Two aerial tubes, 3.2 mm across and 81 mm long with their caps, need a holder at the tail of a racing quadcopter. Take the underside of the frame's top plate as z = 0 and the frame's centre as x = y = 0, with y toward the tail. The holder hangs on two 5 mm posts at (±22, 21), which run 28 mm down from the plate, and must push on by hand and stay there. The plate ends at y = 27, and the tubes must rise behind it. Wires from a circuit board loop back to y = 23.5 near the centre line. Propellers of 63.5 mm radius turn about (±73, 87) with their blades' tops at z = -3.5, and the tubes should pass at least 10 mm over them. A case lid limits the tubes to z = 57. Make 300 a year.

Upright tubes would reach about z = 74 and hit the lid. Raked to 37 degrees above level and 40 degrees outward, they end near z = 43 and cross the propellers about 13 mm above the blades.

Two skewed sockets and two sleeves in one small piece suit sintered PA12, built on its flat top.

Each sleeve is 15 mm long and reamed to 4.95 mm for the 5 mm post. A 1 mm slit lets it spring open and grip, and a countersunk mouth helps it on. The bridge between the sleeves is 6.5 mm deep and keeps its front edge at y = 26 in the middle, behind the wires. The sockets are 6.5 mm outside with a 3.5 mm bore, which leaves 1.5 mm walls and room for a film of silicone round the tubes. The flat top trims their upper ends, so the wall over each tube runs out to nothing in the last 2.4 mm. A 2 mm peg stands behind each sleeve.

The model, in OpenSCAD:

```openscad
// Antenna mount. z = 0 is the face under the top plate. The slit sleeves slide over the standoffs with about 20 N; the tubes pass right through their sockets.

$fn = 96;

POST = [22, 21]; // x and y of the posts
PLATE_T = 2;
ARM_H = 8.5;
STANDOFF_H = 28;
GRIP_PAD_T = 2;
Z_BOTTOM = GRIP_PAD_T;
Z_ARM = Z_BOTTOM + PLATE_T;
Z_PAD = Z_ARM + ARM_H;
Z_DECK = Z_PAD + PLATE_T;
Z_TOP = Z_DECK + STANDOFF_H;
STANDOFF_D = 5;
SLEEVE_R = 4.25;
SLEEVE_PLAY = 0.3;
GRIP = 0.05;
MOUNT_H = 15;
BRIDGE_H = 6.5;
BRIDGE_R = 2;
SLIT_W = 1;
SLIT_ANGLE = 215;
KNOB_OUT = 9; // the small peg behind each sleeve
KNOB_DROP = 8;
KNOB_D = 2;
BRIDGE = [[6, 38], [11, 35], [19, 31], [24, 24], [19, 21], [15, 26]]; // one half, from the tail round to the front
TUBE_FOOT = [12, 24, 35.3];
TUBE_SPLAY = 40;
TUBE_RISE = 37;
TUBE_D = 3.2;
TUBE_L = 80;
SOCKET_D = 6.5;
SOCKET_FROM = 2.5;
SOCKET_TO = 10;
LEAD_IN = 0.3;
SINK_ANGLE = 60;
eps = 0.01;

function unit(v) = v / norm(v);

// The arc that rounds corner b between its neighbours a and c.
function corner_arc(a, b, c, r) =
    let (
        u = unit(a - b),
        v = unit(c - b),
        half = acos(u * v) / 2,
        centre = b + unit(u + v) * r / sin(half),
        start = b + u * r / tan(half) - centre,
        from = atan2(start.y, start.x),
        turn = sign(cross(b - a, c - b)) * (180 - 2 * half),
        steps = ceil($fn * abs(turn) / 360)
    )
    [for (i = [0:steps]) centre + r * [cos(from + turn * i / steps), sin(from + turn * i / steps)]];

// Places its children at the foot of an antenna tube, with z along it.
// TUBE_FOOT and Z_TOP are heights over the quadcopter's underside.
module at_tube(side) {
    translate([side * TUBE_FOOT.x, TUBE_FOOT.y, TUBE_FOOT.z - Z_TOP])
        rotate([TUBE_RISE - 90, 0, -side * TUBE_SPLAY])
            children();
}

module bridge() {
    last = len(BRIDGE) - 1;
    corners = concat(
        [for (i = [last:-1:0]) BRIDGE[i]],
        [for (p = BRIDGE) [-p.x, p.y]]
    );
    n = len(corners);
    // The corners inside the sleeves stay sharp.
    outline = [
        for (i = [0:n - 1])
            for (p = corners[i].y > BRIDGE[last].y - 1
                    ? corner_arc(corners[(i + n - 1) % n], corners[i], corners[(i + 1) % n], BRIDGE_R)
                    : [corners[i]])
                p
    ];
    translate([0, 0, -BRIDGE_H])
        linear_extrude(BRIDGE_H)
            polygon(outline);
}

module sleeve(side) {
    translate([side * POST.x, POST.y, -MOUNT_H])
        cylinder(h = MOUNT_H, r = SLEEVE_R);
}

module socket(side) {
    difference() {
        at_tube(side)
            translate([0, 0, SOCKET_FROM])
                cylinder(h = SOCKET_TO - SOCKET_FROM, d = SOCKET_D);
        // flush with the top plate
        translate([-50, 0, 0])
            cube([100, 100, 20]);
    }
}

module knob(side) {
    translate([side * POST.x, POST.y, -KNOB_DROP])
        rotate([-90, 0, 0])
            cylinder(h = KNOB_OUT, d = KNOB_D);
}

module tube_hole(side) {
    at_tube(side)
        translate([0, 0, -TUBE_D])
            cylinder(h = TUBE_L / 2, d = TUBE_D + SLEEVE_PLAY);
}

module slit(side) {
    translate([side * POST.x, POST.y, -MOUNT_H - eps])
        rotate([0, 0, 90 + side * (SLIT_ANGLE - 90)])
            translate([0, -SLIT_W / 2, 0])
                cube([SLEEVE_R + LEAD_IN, SLIT_W, MOUNT_H + 2 * eps]);
}

module standoff_hole(side) {
    sink_r = STANDOFF_D / 2 + LEAD_IN;
    slope = tan(SINK_ANGLE / 2);
    translate([side * POST.x, POST.y, -MOUNT_H - eps]) {
        cylinder(h = MOUNT_H + 2 * eps, d = STANDOFF_D - GRIP);
        cylinder(h = sink_r / slope + eps, r1 = sink_r + eps * slope, r2 = 0);
    }
}

difference() {
    union() {
        bridge();
        for (side = [1, -1]) {
            sleeve(side);
            socket(side);
            knob(side);
        }
    }
    for (side = [1, -1]) {
        tube_hole(side);
        slit(side);
        standoff_hole(side);
    }
}
```
